A gas-charged balancing cylinder lies along the side of a robot's column and swings with the arm. It needs a cover against knocks, foam splashes and washing. Datum: the cylinder's axis and its rear pin; "out" is away from the column.

Inside are the cylinder, 98 mm across at most, and two accumulators, 104 across, 96 mm above and below the axis, from 135 to 354 mm ahead of the pin. The rear eye has a radius of 54 mm. Two posts end 71 mm out from the axis, at 176 and 396.5 mm: the rear one has an M8 thread, the front one is a loose sleeve over an M8 thread that begins 46 mm out. The rod leaves at the front, and the column's pivot enters from the inner side. A safety disc may blow oil and gas into the space, which must escape. It bursts at 300 bar, sits on a 4 mm oil way 365 mm ahead of the pin, and points out; its plug ends 61 mm from the axis. The column's lifting plate stands 85 mm out from the axis, over the part's lower side from the pin to the front; near the rear post it rises past the axis, and with the arm upright or back it covers most of that post. Three lugs of the column lie below the part; with the arm right back, the foremost reaches up to 160.3 mm below the axis, from 279 to 316 mm ahead of the pin. The part comes off for charging. It bears no load. 400 a year.

A large, thin, open shell without load suits vacuum forming: one mould, a sheet of ABS, then trimming and two drilled holes. ABS withstands knocks and doesn't rust.

The hood is about 570 mm long and, over its ribs, 328 wide and 146 deep, with a nominal 3 mm wall. It clears the accumulators by about 5 mm at the sides. With the arm right back, a plain lower edge would pass the column's foremost lug with 0.3 mm, less than casting and sheet vary by, and would touch it before the arm meets its stop. So that edge is trimmed with a notch 40 mm deep, from 265 to 330 mm ahead of the pin, which leaves 3 mm. A crash that crumples the stop's whole buffer uses up nearly all of that, and may chip the edge. The inner side and the front are open, for the pivot and the rod, and so that a burst disc can vent. But the disc points at the hood's face from 10 mm: oil at 300 bar from a 4 mm way can push with 2 x 30 N/mm² x 12.6 mm², about 750 N. A 3 mm sheet of ABS can't be trusted to stop that, and with the hood off it would strike the fitter. So the cylinder's designer is asked for a plug of the same length with a closed end and eight 2 mm outlets round its side, which together have twice the way's area. Each jet then has at most an eighth of the push, 94 N. One that goes up or down meets the hood's shoulder some 130 mm away at about 45°, so that 66 N bend the sheet. By the rule for a plate pushed at one point, about 3 x 66 N / (3 mm)², the ABS sees 22 N/mm², some half of its strength. One that meets the rear end squarely, 450 mm away, makes that 31 at most, some three quarters. But about two of the eight jets leave through the open front, which is only 103 mm ahead of the plug. The cylinder isn't charged before it has that plug, and even then hands and face stay clear of the hood's open front as long as the cylinder holds pressure, and of the plug's sides while the hood is off.

The walls lean by 3° to come off the mould, and the shoulders are rounded with a large radius, so the sheet doesn't thin out at corners.

Flat walls of this size would drum and dent. Three ribs, 4 mm proud, run round the hood, and one bead runs between them along the outer face. Two M8 screws on the centre line hold it. It can't be lifted straight out, as the lifting plate is only 7 mm from its ribs: the arm is first set level, which brings the rear screw clear of the plate, and then the hood is drawn off backward along the cylinder.

CAD program (FreeCAD, mm):

```python
"""Balancer hood. x runs forward from the rear pin, y up; z = 0 is the open edge, 68 mm inward of the cylinder's axis, and z points out."""

import math
import FreeCAD as App
import Part
from FreeCAD import Vector

CLEAR = {3: 3.4, 4: 4.5, 5: 5.5, 6: 6.6, 8: 9, 10: 11, 12: 13.5, 16: 17.5, 20: 22}
CUTTER_R = 10  # inside corners of milled pads
DRAFT = 1.5
EYE_LENGTH = 74
STUD = (24, 2, 28)
CAP_STUD = 44  # the cylinder is turned in its rear eye until the accumulators stand upright, and locked there by a nut
CAP_X = EYE_LENGTH - STUD[2]
BARREL_LENGTH = 233
BARREL_X = CAP_X + CAP_STUD + 20
GLAND_X = BARREL_X + BARREL_LENGTH - 22.5
HOOD_X, HOOD_Y, HOOD_HALF, HOOD_T, HOOD_SHOULDER = (-92, 468), (-74, 68), 160, 3, 56
HOOD_RIBS, HOOD_PROUD = [(-50, 28), (128, 46), (462, 44)], 4  # middle, width
HOOD_BEAD = (72, 16)  # it runs from rib to rib under the hood's shoulder: height above the rod, width
HOOD_POSTS = (176, GLAND_X + 76)


def prism(points, way):
    """A polygon through the points, extruded along a vector."""
    return Part.Face(Part.makePolygon(points + points[:1])).extrude(way)


def hood_form(wall, past):
    """The hood's inside, grown by the wall; z points out of its face."""
    depth = HOOD_Y[1] - HOOD_Y[0] - HOOD_T
    slope = math.tan(math.radians(3))
    lean = past * slope
    bands = []
    for start, end, proud in [(HOOD_X[0], HOOD_X[1] + 110, 0)] + [(x - w / 2, x + w / 2, HOOD_PROUD) for x, w in HOOD_RIBS]:
        half, top = HOOD_HALF - HOOD_T + wall + proud, depth + wall + proud
        crown = half - top * slope
        x = start - 50
        band = prism([Vector(x, half + lean, -past), Vector(x, crown, top),
                      Vector(x, -crown, top), Vector(x, -half - lean, -past)], Vector(end - start + 100, 0, 0))
        shoulders = [e for e in band.Edges if e.CenterOfMass.z > top - 1 and abs(e.CenterOfMass.y) > 1]
        band = band.makeFillet(HOOD_SHOULDER + wall + proud, shoulders)

        # both ends lean inward
        reach, rise = wall + lean + 4, top + past + 5
        ends = prism([Vector(start - reach, -250, -past), Vector(start - reach + rise * slope, -250, top + 5),
                      Vector(end + reach - rise * slope, -250, top + 5), Vector(end + reach, -250, -past)], Vector(0, 500, 0))
        band = band.common(ends)
        faces = [f for f in band.Faces if abs(f.normalAt(0, 0).x) > 0.9]
        edges = [e for f in faces for e in f.Edges if e.CenterOfMass.z > 1 - past]
        bands.append(band.makeFillet((3 if proud else 14) + wall, edges))

    # the bead's ends lie inside the outer ribs
    (start, _), _, (end, _) = HOOD_RIBS
    middle, half = HOOD_BEAD[0], HOOD_BEAD[1] / 2 + wall
    low, top = depth - 10, depth + wall + HOOD_PROUD
    crown = half - (top - low) * math.tan(math.radians(DRAFT))
    bead = prism([Vector(start, middle + half, low), Vector(start, middle + crown, top),
                  Vector(start, middle - crown, top), Vector(start, middle - half, low)], Vector(end - start, 0, 0))
    edges = [e for e in bead.Edges if e.CenterOfMass.z > top - 0.1 and e.BoundBox.XLength > 1]
    bead = bead.makeFillet(3 + wall, edges)
    return bands[0].fuse(bands[1:] + [bead]).removeSplitter()


HOOD_HOLES = [Part.makeCylinder(CLEAR[8] / 2, 10, Vector(x, 0, HOOD_Y[1] - HOOD_Y[0] + HOOD_PROUD - 9)) for x in HOOD_POSTS]
HOOD_NOTCH = Part.makeBox(65, 12.5, 80, Vector(297.5 - 65 / 2, -150 - 12.5, -40))  # 40 deep from the open edge: the column's foremost lug passes here
HOOD_NOTCH = HOOD_NOTCH.makeFillet(CUTTER_R, [e for e in HOOD_NOTCH.Edges if e.BoundBox.YLength > 1])

part = hood_form(HOOD_T, 0).cut(hood_form(0, 5))
part = part.common(Part.makeBox(600, 400, 200, Vector(HOOD_X[1] - 600, -200, -10))).removeSplitter()
part = part.cut(HOOD_HOLES + [HOOD_NOTCH])

result = part
Part.show(result)
```
